A space tug's main nozzle blows thin hot steam into vacuum. Some of it spreads sideways, toward two switches and the launch ring beside them. A screen must stand in the way.

Heights are from the rear plate's face, radii from the thrust axis.
- The nozzle ends at height 39, with a 16 mm mouth.
- The switches stand at radius 279; they are 14 mm across and reach height 38.
- The launch ring begins at radius 290.
- The rear plate has eight M4 threads, evenly spaced on radius 248.
- Room above: up to height 66.
- Sensors fill the plate inside radius 200 and must keep their view aft.
- Loads: launch vibration only. Six a year.

The screen has to cut every straight line from the nozzle's mouth, at height 39, to the switches and the ring. A round wall 47 mm high does that, since it stands 8 mm above the mouth. It carries only its own weight, so 1 mm of 5052 aluminium is enough.

Radius decides the rest. The switch bodies begin at 272 mm, so the wall's outside is at 268 mm and leaves 4 mm. The flange turns inward, where the threads are, and ends at 235 mm, well clear of the sensors. The inside bend radius is 6 mm; the flat reaches 261 mm, so the screw heads on 248 mm sit fully on it.

Flange and wall are one round shape, so the part is spun from a ring-shaped blank over a plain mandrel, and the eight 4.5 mm holes are drilled in a jig. That needs no seam and no press tool.

The part in build123d (millimetres):

```python
"""Plume shield. z = 0 is the flange's upper face; the rear plate's face, from which the brief's heights run, is at z = -1."""

import math
from build123d import *

SHIELD_R, SHIELD_H = 268, 47
SHIELD_T, SHIELD_BEND, SHIELD_BORE, SHIELD_BOLTS = 1, 6, 235, 248
CLEAR = {3: 3.4, 4: 4.5, 5: 5.5, 6: 6.6}
DOWN = (0, 0, -1)
STANDING = (Align.CENTER, Align.CENTER, Align.MIN)


def polar(radius, angle):
    return radius * math.cos(math.radians(angle)), radius * math.sin(math.radians(angle))


def circle_of(radius, count, start=0):
    return [polar(radius, start + 360 * k / count) for k in range(count)]


def level(spots, z):
    return [(x, y, z) for x, y in spots]


def sharp(sketch, outside=None):
    """The corners of a sketch; with outside True or False, only its outside or inside corners."""
    found = []
    for face in sketch.faces():
        for vertex in face.vertices():
            at = Vector(vertex)
            ways = [sign * e.tangent_at(end) for e in face.edges() for end, sign in ((0, 1), (1, -1)) if (e.position_at(end) - at).length < 1e-5]
            middle = ways[0] + ways[1]
            if middle.length > 0.02 and outside in (None, face.is_inside(at + middle.normalized() * 0.1)):
                found.append(vertex)
    return found


def drill(spots, way, *steps):
    """A stepped hole from each spot along way; steps are (diameter, depth)."""
    with Locations(*[Plane(spot, z_dir=way) for spot in spots]):
        for diameter, depth in steps:
            Cylinder(diameter / 2, depth, align=STANDING, mode=Mode.SUBTRACT)


SHIELD_SPOTS = circle_of(SHIELD_BOLTS, 8)

with BuildPart() as shield:
    with BuildSketch(Plane.XZ) as wall:
        Polygon((SHIELD_BORE, 0), (SHIELD_BORE, -SHIELD_T), (SHIELD_R, -SHIELD_T), (SHIELD_R, SHIELD_H - SHIELD_T), (SHIELD_R - SHIELD_T, SHIELD_H - SHIELD_T), (SHIELD_R - SHIELD_T, 0), align=None)
        fillet(wall.vertices().sort_by_distance((SHIELD_R, -SHIELD_T))[0], SHIELD_BEND + SHIELD_T)
        fillet(sharp(wall.sketch_local, outside=False), SHIELD_BEND)
    revolve(axis=Axis.Z)
    drill(level(SHIELD_SPOTS, 0), DOWN, (CLEAR[4], SHIELD_T))

result = shield.part
```
